This part closes the front end of a pipe crawler's hull and holds the fixed spindle on which the camera head turns. Measured from the spindle's axis, the hull's end face reaches 30 mm to each side, 24 mm down and 15 mm up, where an overhanging cover begins; bearing carriers stand just outside both sides. The hull has a 21 mm bore on the axis and M3 threads, 5.8 mm deep, 26.5 mm to each side at 11 mm above and 19 mm below it. The spindle has a 16 mm stub with a flat 7 mm from its centre, and clamps 7 mm between its 32 mm flange in front and a ring nut behind. A 200 N knock acts 118 mm ahead of the hull's end face. Both joints must hold 1 bar either way in sewage. We need 60 a year.

The plate has to stand square, seal twice and keep the spindle from turning. I mill it from brass flat in two set-ups. The 7 mm under the spindle's clamp are split into a 5 mm plate and a 2 mm spigot, 20.97 mm across, that centres it in the hull's bore. The spindle's hole has the matching flat, so no key is needed.

The knock gives 23.6 N m. With the plate tipping about its lower edge, each upper M3 screw takes about 330 N, which is light for that size.

One O-ring groove lies in the back round the hull's bore, the other in front under the spindle's flange. The rear groove leaves 1.3 mm of metal to the top edge. The plate is 59.2 mm wide and ends 0.4 mm below the cover, so that neither the carriers nor the cover can bear on it in place of the hull.

CAD program (CadQuery, mm):

```python
"""Nose plate."""

import math

import cadquery as cq

CLEAR = {1.6: 1.8, 2: 2.2, 2.5: 2.9, 3: 3.4, 4: 4.5, 5: 5.5}  # ISO 273
LEAD = 0.4  # lead-in chamfer of bores and spigots
PLAY = 0.03  # a spigot or journal is this much under its bore
GROOVE = {1: (1.5, 0.75), 1.5: (2, 1.15), 2: (2.7, 1.5)}  # O-ring cord: width and depth of its groove
ROLL_RISE = 4  # the roll axis lies this far above the axles
HULL_W = 60
HULL_BOTTOM, HULL_TOP = -20, 19
END_BORE, END_SEAL_D = 21, 24.5  # spigot bore in each end of the hull and its O-ring
END_T, END_RELIEF = 5, 0.4  # nose plate and flange of the rear block; their tops stay clear of the cover
NOSE_W = HULL_W - 2 * END_RELIEF  # clear of the front carriers' flanges, which seal on the hull alone
END_SCREWS = [(y, z) for y in (-26.5, 26.5) for z in (-15, 15)]
NOSE_SPIGOT = 2
STUB_D = 16
STUB_FLAT = 7
NECK_SEAL_D = 19.5


def ring_groove(d, z, way=1, cord=1.5):
    """Groove in a face at height z that looks up (1) or down (-1)."""
    wide, deep = GROOVE[cord]
    return (
        cq.Workplane("XY", origin=(0, 0, z))
        .circle((d + wide) / 2)
        .circle((d - wide) / 2)
        .extrude(-way * deep)
    )


NOSE_HOLES = [(y, z - ROLL_RISE) for y, z in END_SCREWS]

plate = cq.Workplane("XY", origin=(0, HULL_BOTTOM - ROLL_RISE, 0)).box(
    NOSE_W, HULL_TOP - END_RELIEF - HULL_BOTTOM, END_T, centered=(True, False, False)
)
spigot = (
    cq.Workplane("XY")
    .circle((END_BORE - PLAY) / 2)
    .extrude(-NOSE_SPIGOT)
    .faces("<Z")
    .edges()
    .chamfer(LEAD)
)

# the flat keeps the spindle from turning
half_flat = math.sqrt((STUB_D / 2) ** 2 - STUB_FLAT**2)
stub_hole = (
    cq.Workplane("XY", origin=(0, 0, END_T))
    .moveTo(-half_flat, -STUB_FLAT)
    .threePointArc((0, STUB_D / 2), (half_flat, -STUB_FLAT))
    .close()
    .extrude(-END_T - NOSE_SPIGOT)
)
screw_holes = cq.Workplane("XY").pushPoints(NOSE_HOLES).circle(CLEAR[3] / 2).extrude(END_T)

result = (
    plate.union(spigot)
    .cut(stub_hole)
    .cut(ring_groove(NECK_SEAL_D, END_T))
    .cut(ring_groove(END_SEAL_D, 0, -1))
    .cut(screw_holes)
)
```
